The control box of a robot has a fixed back plate that carries the board, the supply and, in its floor, all the sockets. Design the lid. It must come off without unplugging anything.

Datum: the back plate's rear face, at the middle of the box.

- Back plate: 94 mm wide, with flanges whose outer faces are 128.5 mm above and below the middle. The floor flange is 48 mm deep.
- M4 threads: in the top flange 30 mm left and 34 mm right, 12 mm from the datum; in the floor at the middle, 41 mm out.
- Under the floor: three sockets with nuts 23 mm across flats, 30 left (the mains inlet), in the middle and 30 right, all 21 mm out; a fuse holder with a 15 mm collar, 15 left, 36 mm out.
- In the lid's front, seen from outside: a mains switch (28.5 x 22 cut-out) 26 left, 92 up; a 16 mm lamp 32 right, 45 up; an M7 button 29 right, 94 up; a grille 12 left, 46 up.

Depth up to 55 mm, width up to 110. The box holds mains voltage, so the lid needs an earth stud. 400 a year.

The lid is a shallow sheet metal tray, laser cut and bent from 1.5 mm DC01. It measures 100 x 260.6 mm and is 51 mm deep, so it closes over the 48 mm floor. The odd height is for the fit: a lid of 260 mm would measure 257 mm inside, just what the back plate measures over its flanges, and leave nothing for bending tolerance and paint. This one measures 257.6 mm inside, which gives 0.3 mm at each flange.

The two long sides and the top are full walls. The bottom is only a 7 mm lip with a short tongue for the lower screw, because the floor with its sockets belongs to the back plate. Lip and tongue clear the fuse holder's collar by 0.5 mm. With three M4 screws out, the lid lifts off forwards and every plug in the floor stays in.

Switch, lamp, button and earth stud stay wired to the box. Their leads need 200 mm of slack, so that the lid can be turned aside like a door without unplugging them.

The mains plug stays in too, and then the terminals of inlet, fuse and switch are live in the open box, even with the switch off. The switch comes off with the lid, so its four tabs get fully insulated 6.3 mm receptacles. Inlet, fuse and supply stay on the back plate, and its designer is asked for insulating covers over their mains terminals, which keep out a test finger of 12 mm and end within 48 mm of the datum, so that the lid still closes.

Until those covers are on, the box misses the need that nothing be unplugged: pull the mains plug before the screws come out. A label of 70 x 35 mm, stuck on the painted front below the grille, says so: "Mains voltage inside. Pull the mains plug before you undo the screws."

The long edges are bent with a 6 mm inside radius, where people brush past. The top and bottom folds are tight at 1.5 mm, and cut-outs at the corners keep the bends apart.

The front has the cut-outs for switch, lamp and button. Seven slots, 3 mm wide, form the grille within a 46 mm circle. A 4 mm hole in one side wall takes the earth stud.

The model, in CadQuery:

```python
"""Box lid."""

import math
import cadquery as cq

CLEAR = {3: 3.4, 4: 4.5, 5: 5.5, 6: 6.6, 8: 9, 10: 11}
BOX = (100, 260.6, 51)  # the height leaves 0.3 at each flange of the back plate
SWITCH_AT, LAMP_AT, GRILLE_AT, RESET_AT = (-26, 92), (32, 45), (-12, 46), (29, 94)  # from the middle of the box
LID_SCREWS_TOP = ((-30, 12), (34, 12))
LID_SCREW_LOW = (0, 41)


def channel(width, length, height, t, r):
    """A sheet with its two long sides bent up, the bends running along Y."""
    outer = cq.Workplane().box(width, length, height, centered=(True, True, False)).edges("|Y and <Z").fillet(r + t)
    inner = (
        cq.Workplane(origin=(0, 0, t))
        .box(width - 2 * t, length, height - t, centered=(True, True, False))
        .edges("|Y and <Z")
        .fillet(r)
    )
    return outer.cut(inner)


LID_T = 1.5
LID_EARTH_AT = (-105, 24)


def box_lid():
    """Seen from inside: x runs to the left as seen from outside, and y up. The origin is on the front's outer face, 51 from the datum, and z runs toward the back plate."""
    t, r, (w, h, deep) = LID_T, 6, BOX
    top, edge = deep - 0.5, h / 2 - t - 0.2
    neck, tongue = w / 2 - r - t, 7

    # front and side walls, with the front cut back at both ends
    lid = channel(w, 2 * edge, top, t, r)
    lid = lid.cut(
        cq.Workplane()
        .pushPoints([(0, edge - 1.5), (0, 1.5 - edge)])
        .rect(2 * neck, 3)
        .extrude(t)
    )

    # bends of the top and bottom flanges
    ends = channel(h, 2 * (neck - 2), 4, t, t).rotate((0, 0, 0), (0, 0, 1), 90)

    # top flange
    upper = (
        cq.Workplane("XZ", origin=(0, h / 2, 0))
        .center(0, (4 + top) / 2)
        .rect(w, top - 4)
        .extrude(t)
        .edges("|Y and <Z")
        .fillet(4)
    )

    # bottom flange with its tongue
    lower = (
        cq.Workplane("XZ", origin=(0, t - h / 2, 0))
        .polyline([
            (2 - neck, 4), (neck - 2, 4), (neck - 2, 7), (tongue, 7),
            (tongue, 16), (-tongue, 16), (-tongue, 7), (2 - neck, 7),
        ])
        .close()
        .extrude(t)
        .edges("|Y and >>Z[2]")
        .fillet(1)
        .edges("|Y and >Z")
        .fillet(2)
    )
    lid = lid.union(ends).union(upper).union(lower)

    # switch, lamp and reset
    lid = lid.cut(cq.Workplane().center(-SWITCH_AT[0], SWITCH_AT[1]).rect(22, 28.5).extrude(t))
    for (u, v), d in ((LAMP_AT, 16.2), (RESET_AT, 7.2)):
        lid = lid.cut(cq.Workplane().center(-u, v).circle(d / 2).extrude(t))

    # grille
    for k in range(-18, 19, 6):
        reach = round(math.sqrt(22**2 - k**2))
        lid = lid.cut(cq.Workplane().center(-GRILLE_AT[0], GRILLE_AT[1] + k).slot2D(2 * reach, 3).extrude(t))

    # earth and lid screws
    earth = cq.Workplane("YZ", origin=(-w / 2, 0, 0)).center(*LID_EARTH_AT).circle(2).extrude(t)
    screws_top = (
        cq.Workplane("XZ", origin=(0, h / 2, 0))
        .pushPoints([(-a, deep - s) for a, s in LID_SCREWS_TOP])
        .circle(CLEAR[4] / 2)
        .extrude(t)
    )
    screw_low = (
        cq.Workplane("XZ", origin=(0, t - h / 2, 0))
        .center(-LID_SCREW_LOW[0], deep - LID_SCREW_LOW[1])
        .circle(CLEAR[4] / 2)
        .extrude(t)
    )
    return lid.cut(earth).cut(screws_top).cut(screw_low)


result = box_lid()
```
